Four raised floors in a classroom kit each stand on four of these, which makes 48,000 a year. The leg holds a floor's underside 27 mm above the table, because a battery holder hangs there.

The floor is 3 mm thick and has a slot 12 x 3 mm for each leg. The slot's middle lies 11 mm from the floor's side edge, and the leg mustn't stick out past that edge. On top of the floor, the kit's common peg locks the joint: its shank is 8 mm wide and 3 thick, and it lies flat on the floor.

A hand pressing 30 N close to one corner puts nearly all of that on a single leg. Pupils fit and remove it by hand every term.

At 48,000 a year the leg should be one small flat shape that nests closely on a sheet, so it is laser-cut from 3 mm plywood.

It is 20 mm wide, which keeps it 1 mm inside the floor's edge, and 27 high from shoulder to table. The tab is 12.04 wide, 0.04 over its slot, so that it holds while the peg goes in. It is 8.5 long: 3 through the floor, 3 for the peg's window, and 2.5 of wood beyond. The window is 8 x 3 and starts level with the floor's top, so the peg keeps the shoulders against the floor.

Those shoulders bear on about 3 x 3 mm each side. 30 N over 18 mm² is 1.7 MPa, which is light for plywood. A notch 10 wide and 3.6 deep in the lower edge leaves two feet, so a crumb under the middle doesn't lift the leg.

The part in build123d (millimetres):

```python
"""Leg. Drawn from its shoulder, with the foot toward +y."""

from build123d import *

T = 3.0  # set to the measured thickness of each batch of sheet
GRIP = 0.04  # a tab or peg is so much longer than its slot, so that a thumb seats it
LOCK_TAB, LOCK_LENGTH = 12, 8.5  # a tab that takes a peg
PEG_SHANK = 8
LEG_WIDTH, LEG_HEIGHT, LEG_NOTCH = 20, 27, (10, 3.6, 3.6)


def mirrored(half):
    return half + [(-x, *rest) for x, *rest in reversed(half) if x]


def outline(corners):
    """A face through corners (x, y) or (x, y, radius)."""
    with BuildSketch() as shape:
        Polygon(*[c[:2] for c in corners], align=None)
        for x, y, *radius in corners:
            if radius:
                fillet(shape.vertices().sort_by_distance((x, y, 0))[0], radius[0])
    return shape.sketch


def lock_tab():
    """A tab that hangs from y = 0, passes a deck and takes a peg behind it."""
    with BuildSketch() as tab:
        add(outline(mirrored([((LOCK_TAB + GRIP) / 2, -LOCK_LENGTH, 1), ((LOCK_TAB + GRIP) / 2, 0)])))
        with Locations((0, -1.5 * T)):
            Rectangle(PEG_SHANK, T, mode=Mode.SUBTRACT)
    return tab.sketch


mouth, root, depth = LEG_NOTCH
with BuildPart() as leg:
    with BuildSketch():
        add(outline(mirrored([(LEG_WIDTH / 2, 0, 1), (LEG_WIDTH / 2, LEG_HEIGHT, 1), (mouth / 2, LEG_HEIGHT, 1), (root / 2, LEG_HEIGHT - depth, 1)])))
        add(lock_tab())
    extrude(amount=T)

result = leg.part
```
